Design the rail that carries one end of an outdoor circuit breaker's tank on its pole bracket. Each breaker has two, so 4,000 are needed a year.

Positions are from the tank's centre, heights from the bracket's face.

- Bracket: M12 bolts with 24 mm washers, 218 mm to each side and 268 mm out from the centre.
- A pad 24 mm square and 2 mm thick lies under the rail at each bolt.
- Tank floor: mild steel plate, 460 mm wide, its edge 255 mm out and its underside 37 mm up.
- Two 4 mm gussets under the floor, 212 mm to each side, end 251 mm out and brace the rail from behind.
- Load: the breaker weighs up to 190 kg, and a line may pull 500 N at 937 mm height. One foot then takes 190 x 9.81/4 + 500 x 937/(2 x 436) = 1.0 kN.
- Rain, dust and sun, -25 to +40 °C.

A plain angle does this job: one leg stands under the floor's edge, and the other reaches out to the bolts.

Sharp-cornered S235 angle, 35 x 35 x 4 mm, is sawn to 460 mm, trimmed to 30 mm on one leg and drilled. It needs no bending, and it welds to the floor and gussets. The tank is powder-coated afterwards.

- **Height 35 mm.** With the 2 mm pad it fills the 37 mm between bracket and floor.
- **Upright leg.** Its outer face is flush with the floor's edge at 255 mm, and its inner face meets the gussets at 251 mm. They keep it from tilting under the foot's load.
- **Foot.** It reaches 26 mm beyond the upright, with the holes in its middle. The 1.0 kN therefore acts only 13 mm out, and a washer of 12 mm radius still lies flat beside the upright.
- **Holes.** 14 mm holes give an M12 bolt 2 mm of play, for brackets that are not quite true.
- **Length.** It equals the floor's width, and ends flush with the pads.

The model, in build123d:

```python
"""Foot rail, built about the middle of its upright's inner lower edge, 251 mm out from the tank's centre and 2 mm above the bracket's face; -y points outward."""

from build123d import *

ORIGIN = (0, 0)
CUT = Mode.SUBTRACT
TANK_W = 450
TANK_L = 500
RAIL_H = 35
RAIL_FOOT = 26
RAIL_T = 4
FLOOR_LEDGE = 5
RAIL_Y = RAIL_T - FLOOR_LEDGE - TANK_L / 2
FOOT_X, FOOT_Y, FOOT_HOLE = 218, 268, 14  # M12 bolts to the pole bracket


def outline(*points):
    """A point's third number rounds that corner."""
    with BuildSketch() as sketch:
        Polygon(*(point[:2] for point in points), align=None)
        for x, y, radius in (point for point in points if len(point) == 3):
            fillet(sketch.vertices().sort_by_distance((x, y, 0))[0], radius)
    return sketch.sketch


def circles(diameter, *places):
    with BuildSketch() as sketch:
        with Locations(*(places or [ORIGIN])):
            Circle(diameter / 2)
    return sketch.sketch


def pair(spacing, centre=ORIGIN):
    return [(centre[0] + i * spacing / 2, centre[1]) for i in (-1, 1)]


RAIL_HOLES = pair(2 * FOOT_X, (0, -RAIL_Y - FOOT_Y))

with BuildPart() as rail:
    section = outline((0, 0), (0, RAIL_H), (-RAIL_T, RAIL_H), (-RAIL_T, RAIL_T), (-RAIL_T - RAIL_FOOT, RAIL_T), (-RAIL_T - RAIL_FOOT, 0))
    extrude(Plane.YZ * section, TANK_W / 2 + FLOOR_LEDGE, both=True)
    extrude(circles(FOOT_HOLE, *RAIL_HOLES), RAIL_T, mode=CUT)

result = rail.part
```
